Two deep-groove ball bearings, 110 × 170 × 28 mm, carry the spindle of a welding turntable, and an M110 × 2 nut clamps their inner rings against a shoulder on the spindle. Their outer rings rest on both sides of a land in the housing, nominally 40 mm long but a little different in each of the 300 machines a year; the inner rings are 129 mm across outside, with 2 mm corner radii at the bore, and the spindle's bearing seats measure 110.02 mm at most. Something between the inner rings must take the nut's force, so that it can be tightened solid without loading the balls.

Without a spacer, the nut would draw the inner rings together while the housing's land holds the outer ones apart, and the balls would take the whole force. A plain steel sleeve between the rings carries it instead.

Its length sets the bearings' play: too short, and the balls are squeezed; too long, and the spindle is loose. So the sleeve is turned from S355, and its ends are ground to suit the land it is paired with, nominally 40 mm.

The bore is 110.2 mm, which slides over the bearing seats. The outside is 122 mm. That leaves a ring 4 mm wide in contact with each bearing, beyond its rounded corner, and stays 3.5 mm inside the inner ring's edge, away from seal and outer ring. The bore's ends are chamfered 1 mm.

CAD program (CadQuery, mm):

```python
"""Bearing spacer. Takes the nut's force past the balls; it is ground to suit the shoulders in the boss, and so sets the play"""

import cadquery as cq

BOSS_TOP = 516
BOSS_BOTTOM = 420
BEARING_W = 28
BEARING_GAP, BEARING_SPACER_D, BEARING_SPACER_BORE = BOSS_TOP - BOSS_BOTTOM - 2 * BEARING_W, 122, 110.2

spacer = (
    cq.Workplane("XY")
    .circle(BEARING_SPACER_D / 2)
    .circle(BEARING_SPACER_BORE / 2)
    .extrude(BEARING_GAP)
    .edges(cq.selectors.RadiusNthSelector(0))
    .chamfer(1)
)

result = spacer
```
